This housing guides the two fingers of a pneumatic parts escapement. X runs forward from its rear face, Y across, Z up.
- Fingers: 7.86 mm square at Y ±8, travel 15 mm; the housing's nose at X 59.5; 100 N sideways 25 mm beyond it.
- Cylinder block from behind: 35.4 × 18.1 mm, round-ended, 15.2 long; bush rims 17.2 mm at Y ±8.65 end at X 16.1. Four #4-40 screws at Y ±9.2, Z ±12.3; 3/32 inch dowels at Y 5.3, Z ±13.8.
- Rocker: 6.4 mm thick, centred at Z 0, sweep radius 9.5 mm, on a 4.37 mm pin at X 24.95; it goes in and out from above, with the lid off.
- Lid: 16.24 × 3.6 mm disc at X 19.4, two #3-48 screws 11.1 mm apart along X; the front one, 1 inch long, runs down through the rocker's pin and holds it in the housing.
- Bracket below: two #10-32 screws 25.4 mm apart, two 1/8 inch dowels 12.7 mm apart across.
- Greased in place; 42 × 40 mm room; 500 a year.

The side load sets the guides. With 23.5 mm of full bearing, 100 N on the blade puts about 208 N on the mouth and 108 N on the rear edge. Both guides are cut with a standard 5/16 inch broach, which suits 500 a year without special tooling.

I turn the body from 6061-T6 bar, mill it, and anodise it hard so that the steel fingers run on a hard skin. A 38 mm round with flats 33.8 mm apart stays inside the room. The block's pocket is 0.2 mm larger than the block, which leaves 1.2 mm of wall at each side.

Behind the guides, 11.5 mm reliefs clear the fingers, and the drill's cone leads them in. The lid's recess opens into a well 11.4 mm wide, through which the rocker passes. Its pin stands in a 4.4 mm seat, 3 mm deep. A 4 mm gallery crosses both guides near their middle and takes grease from the top.

The part in build123d (millimetres):

```python
"""Body. X starts 11.1 mm behind its rear face, so each X here is 11.1 more than in the brief."""

from collections import namedtuple
from math import hypot, radians, tan
from build123d import *

Thread = namedtuple("Thread", "name d pitch drill")
UNC3 = Thread("3-48", 0.099 * IN, IN / 48, 2.0)
UNC4 = Thread("4-40", 0.112 * IN, IN / 40, 2.25)
UNF10 = Thread("10-32", 0.19 * IN, IN / 32, 4.0)
RUN_OUT = 3  # pitches of drilled hole beyond a blind thread
LEAD = 0.3  # lead-in chamfers
THREAD_LEAD = 0.1  # countersink beyond a thread's major diameter
EDGE = 0.15  # broken edges
BODY_D = 38
FLAT = 16.9  # axis to the top flat; the mounting flat lies opposite
LENGTH = 70.6
CAP_L = 11.1
BEVEL_L, BEVEL_ANGLE = 8.3, 40  # the angle is to the front face; the same bevel lies underneath
BEVEL_H = BEVEL_L / tan(radians(BEVEL_ANGLE))
COVER_X = 30.5
RECESS_D = 16.4
COVER_SCREW_PITCH = 11.1
GREASE_X = 57
PITCH = 16
STROKE = 15
GUIDE = 5 / 16 * IN  # standard square broach
BORE_PITCH = 17.3
FLOOR_T = 2.4
POCKET_H = 18.3  # the body's pocket for the cap's block
PISTON_L = 4
BUMPER_T = 1.5
DISH_DEPTH = 0.5
HUB_L = PISTON_L - 2 * DISH_DEPTH
BUSH_L = 3.8
BUSH_X = FLOOR_T + 2 * BUMPER_T + HUB_L + STROKE
POCKET_X = BUSH_X + BUSH_L
ARM_L, HEAD_W, LOBE_D = 7.5, 9, 2.8  # the head is 0.86 wider than the fingers' gap, so one lobe always locks
LOBE_Y = (HEAD_W - LOBE_D) / 2
TOGGLE_R = hypot(ARM_L, LOBE_Y) + LOBE_D / 2
TOGGLE_T = 6.4
END_PLAY = 0.15  # over the toggle and ahead of it
PIVOT_SEAT_D, PIVOT_SEAT_L = 4.4, 3
FLOOR_Z = -TOGGLE_T / 2
PIVOT_Z = FLOOR_Z - PIVOT_SEAT_L
COVER_T, COVER_THREAD_L, PIVOT_THREAD_L = 3.6, 5.4, 5.8
TAP_WAY_D = 3  # the pivot screw's thread is tapped from underneath
RECESS_Z = FLAT - COVER_T
WELL_W, WELL_R, WELL_Z = 11.4, 2.1, 7.5
ROOM_W, ROOM_TOP, ROOM_R = 17, 8.9, 5  # the toggle's room
RELIEF_D, RELIEF_ANGLE = 11.5, 118  # clear of the fingers behind their guides; the drill's cone leads them in
CAP_SCREW_Y, CAP_SCREW_Z, CAP_THREAD_L = 9.2, 12.3, 6
PIN_D = 3 / 32 * IN
PIN_ROOM = 0.6
PIN_PRESS_D = PIN_D - 0.025
DOWEL_Y, DOWEL_Z, DOWEL_SUNK = 5.3, 13.8, 5.5  # both on the far side, so that the cap fits one way only
MOUNT_X, MOUNT_PITCH, MOUNT_THREAD_L = 43.7, 1 * IN, 7.5  # two #10-32 UNF
LOCATE_PITCH, LOCATE_D, LOCATE_L = 1 / 2 * IN, 3.2, 6  # across, between them; slip fit for 1/8 inch dowels
FITTING_HOLE_D = 1 / 4 * IN
FITTING_HOLE_L = 7
GREASE_D = 3
GALLERY_L = 32
SIDE_THREAD_L = 6.2
VENT_X, VENT_D = 36, 4  # from the far side into a relief, where no finger can shut it
BREATHER_D = 1 / 4 * IN
BREATHER_SEAT_L = 4.1
FORWARD = (1, 0, 0)
FAR = (0, 1, 0)
NEAR = (0, -1, 0)
UP = (0, 0, 1)
DOWN = (0, 0, -1)
FROM_BASE = (Align.CENTER, Align.CENTER, Align.MIN)
SIDES = (-1, 1)  # finger A, finger B
SLIDE_Y = [side * PITCH / 2 for side in SIDES]
COVER_SCREWS_X = [side * COVER_SCREW_PITCH / 2 for side in SIDES]
REAR_SCREW_X, PIVOT_X = [COVER_X + x for x in COVER_SCREWS_X]
ROOM_X = PIVOT_X + TOGGLE_R + END_PLAY  # pushed up to this wall, the toggle has its eye over the pin's seat
CAP_SCREWS = [(a * CAP_SCREW_Y, b * CAP_SCREW_Z) for a in SIDES for b in SIDES]
DOWELS = [(DOWEL_Y, side * DOWEL_Z) for side in SIDES]
MOUNTS_X = [MOUNT_X + side * MOUNT_PITCH / 2 for side in SIDES]
LOCATES_Y = [side * LOCATE_PITCH / 2 for side in SIDES]


def hole(at, way, d, depth, lead=0.0):
    """A hole in the part being built, with a chamfer of lead at its mouth."""
    with Locations(Plane(at, z_dir=way)):
        Cylinder(d / 2, depth, align=FROM_BASE, mode=Mode.SUBTRACT)
        if lead:
            Cone(d / 2 + lead, d / 2, lead, align=FROM_BASE, mode=Mode.SUBTRACT)


def tapped(at, way, thread, depth, lead=THREAD_LEAD):
    """A blind tapped hole."""
    hole(at, way, thread.drill, depth + RUN_OUT * thread.pitch)
    hole(at, way, thread.d, depth, lead)


def outline(x):
    """The section of body and cap: a round with two flats."""
    with BuildSketch(Plane.YZ.offset(x)) as section:
        Circle(BODY_D / 2)
        Rectangle(2 * BODY_D, 2 * FLAT, mode=Mode.INTERSECT)
    return section.sketch


def block_outline(x, height):
    """The section of the cap's block, or of its pocket in the body."""
    with BuildSketch(Plane.YZ.offset(x)) as section:
        SlotCenterToCenter(BORE_PITCH, height)
    return section.sketch


def room_outline(x):
    with BuildSketch(Plane.YZ.offset(x)) as section, Locations((0, (FLOOR_Z + ROOM_TOP) / 2)):
        RectangleRounded(ROOM_W, ROOM_TOP - FLOOR_Z, ROOM_R)
    return section.sketch


def well_outline(z):
    """The opening in the floor of the cover's recess."""
    with BuildSketch(Plane.XY.offset(z)) as section:
        with Locations((COVER_X, 0)):
            Circle(RECESS_D / 2)
        with Locations((POCKET_X, 0)):
            Rectangle(RECESS_D, WELL_W, align=(Align.MIN, Align.CENTER), mode=Mode.INTERSECT)
        fillet(section.vertices().filter_by(lambda v: abs(v.Y) > WELL_R), WELL_R)
    return section.sketch


with BuildPart() as body:
    extrude(outline(CAP_L), LENGTH - CAP_L)
    chamfer(body.faces().sort_by(Axis.X)[0].edges(), EDGE)
    with BuildSketch(Plane.XZ):
        with BuildLine():
            Polyline((LENGTH - BEVEL_L, FLAT), (LENGTH, FLAT - BEVEL_H), (LENGTH, FLAT), close=True)
        make_face()
        mirror(about=Plane.XZ)
    extrude(amount=BODY_D / 2, both=True, mode=Mode.SUBTRACT)

    # The block's pocket, the fingers' reliefs and square guides, and the toggle's room
    extrude(block_outline(CAP_L, POCKET_H), POCKET_X - CAP_L, mode=Mode.SUBTRACT)
    chamfer(body.faces().sort_by(Axis.X)[0].inner_wires()[0].edges(), LEAD)
    for y in SLIDE_Y:
        hole((POCKET_X, y, 0), FORWARD, RELIEF_D, ROOM_X - POCKET_X)
        with Locations(Plane((ROOM_X, y, 0), z_dir=FORWARD)):
            Cone(RELIEF_D / 2, 0, RELIEF_D / 2 / tan(radians(RELIEF_ANGLE / 2)), align=FROM_BASE, mode=Mode.SUBTRACT)
        with BuildSketch(Plane.YZ.offset(LENGTH)), Locations((y, 0)):
            Rectangle(GUIDE, GUIDE)
        extrude(amount=POCKET_X - LENGTH, mode=Mode.SUBTRACT)
    chamfer([edge for mouth in body.faces().sort_by(Axis.X)[-1].inner_wires() for edge in mouth.edges()], LEAD)
    extrude(room_outline(POCKET_X), ROOM_X - POCKET_X, mode=Mode.SUBTRACT)

    # Cover recess; under it the toggle's well, the pivot's seat and the threads of both screws
    hole((COVER_X, 0, FLAT), DOWN, RECESS_D, COVER_T, EDGE)
    extrude(well_outline(WELL_Z), RECESS_Z - WELL_Z, dir=UP, mode=Mode.SUBTRACT)
    hole((REAR_SCREW_X, 0, RECESS_Z), DOWN, UNC3.d, COVER_THREAD_L)
    hole((PIVOT_X, 0, FLOOR_Z), DOWN, PIVOT_SEAT_D, PIVOT_SEAT_L, EDGE)
    hole((PIVOT_X, 0, PIVOT_Z), DOWN, UNC3.d, PIVOT_THREAD_L)
    hole((PIVOT_X, 0, PIVOT_Z - PIVOT_THREAD_L), DOWN, TAP_WAY_D, FLAT)

    # Seats of the grease fitting and the side plug
    hole((GREASE_X, 0, FLAT), DOWN, FITTING_HOLE_D, FITTING_HOLE_L, LEAD)
    hole((GREASE_X, 0, FLAT), DOWN, GREASE_D, FLAT)
    hole((GREASE_X, -BODY_D / 2, 0), FAR, UNF10.drill, GALLERY_L)
    hole((GREASE_X, -BODY_D / 2, 0), FAR, UNF10.d, SIDE_THREAD_L)

    # The vent behind the fingers, and the seat of its breather
    hole((VENT_X, BODY_D / 2, 0), NEAR, VENT_D, (BODY_D - PITCH) / 2)
    hole((VENT_X, BODY_D / 2, 0), NEAR, BREATHER_D, BREATHER_SEAT_L, 2 * LEAD)

    # The cap's screws and dowels, and the mounting holes
    for y, z in CAP_SCREWS:
        tapped((CAP_L, y, z), FORWARD, UNC4, CAP_THREAD_L)
    for y, z in DOWELS:
        hole((CAP_L, y, z), FORWARD, PIN_PRESS_D, DOWEL_SUNK + PIN_ROOM, LEAD)
    for x in MOUNTS_X:
        tapped((x, 0, -FLAT), UP, UNF10, MOUNT_THREAD_L)
    for y in LOCATES_Y:
        hole((MOUNT_X, y, -FLAT), UP, LOCATE_D, LOCATE_L, LEAD)

result = body.part
```
